Main wires of 2.5 to 10 mm² are clamped onto a flat contact strap in our contactor. An M5 screw pushes the wire down, and your part takes the reaction. The screw is tightened with 2 Nm, which gives about 2,000 N.

The strap lies on the chamber floor.

- Strap: 7.6 x 2.5 mm, pushed through your part from the end after it is in place.
- Wire: enters above the strap from the same end. A solid 10 mm² wire is 3.6 mm thick; we want 5 mm of opening.
- Pressure washer: 8.4 mm wide and 1.5 mm thick, on the screw's tip. It must not turn.
- Screw: 0.8 mm pitch, 10 mm long from washer to head.
- Chamber: 11.5 mm wide and open to the front. A floor pocket, 8.3 mm long and 1.35 mm deep, takes the wire's 90 N pull.

The yearly need is 600,000.

A closed frame keeps the 2,000 N off the plastic chamber. It is wrapped from 1.2 mm mild steel strip, 8 mm long. Each side wall carries 1,000 / (1.2 x 8) = 104 MPa in tension.

One layer of strip would hold only one and a half pitches of M5 thread. The ends therefore overlap in the roof, and the thread is tapped through both: 2.4 mm of steel, three pitches. Case-hardening protects the thread from wear. Whether the roof holds 2 Nm is to be tested.

The inside is 8.8 mm wide, which lets the strap through and keeps the 8.4 mm washer from turning. From strap to roof there are 7.1 mm: 5 mm for the wire, 1.5 mm for the washer and 0.6 mm spare.

The floor drops into the pocket, and its full 1.2 mm still bears on the pocket's end once the tightened screw has lifted it 0.15 mm.

The model, in CadQuery:

```python
"""Terminal box."""

import cadquery as cq

BOX_T, BOX_R, BOX_L, BOX_HALF, BOX_H = 1.2, 0.6, 8, 4.4, 9.75  # half width and height inside
CLAMP_D = 5

INNER_TOP = BOX_H + 2 * BOX_T
BOX_TOP = INNER_TOP + BOX_T + 0.05


def box_outline():
    """The outside and inside corners of a terminal box, whose ends lap in the roof."""
    y = BOX_HALF + BOX_T
    outside = [
        (BOX_HALF - BOX_R, INNER_TOP),
        (-y, INNER_TOP),
        (-y, 0),
        (y, 0),
        (y, BOX_TOP),
        (-BOX_HALF, BOX_TOP),
    ]
    inside = [
        (-BOX_HALF, BOX_TOP - BOX_T),
        (BOX_HALF, BOX_TOP - BOX_T),
        (BOX_HALF, BOX_T),
        (-BOX_HALF, BOX_T),
        (-BOX_HALF, INNER_TOP - BOX_T),
        (BOX_HALF - BOX_R, INNER_TOP - BOX_T),
    ]
    return outside, inside


outside, inside = box_outline()
cage = cq.Workplane("YZ").polyline(outside + inside).close().extrude(BOX_L / 2, both=True)

# bends: inside radius, then outside radius
inner_bends = [
    cage.edges("|X").edges(cq.selectors.NearestToPointSelector((0, y, z))).val()
    for y, z in inside[1:-1]
]
cage = cage.newObject(inner_bends).fillet(BOX_R)
cage = cage.edges("|X and (>Y or <Y)").fillet(BOX_R + BOX_T)

# tapped through both layers
clamp_hole = (
    cq.Workplane("XY", origin=(0, 0, BOX_TOP))
    .circle(CLAMP_D / 2)
    .extrude(-3 * BOX_T)
)
result = cage.cut(clamp_hole)
```
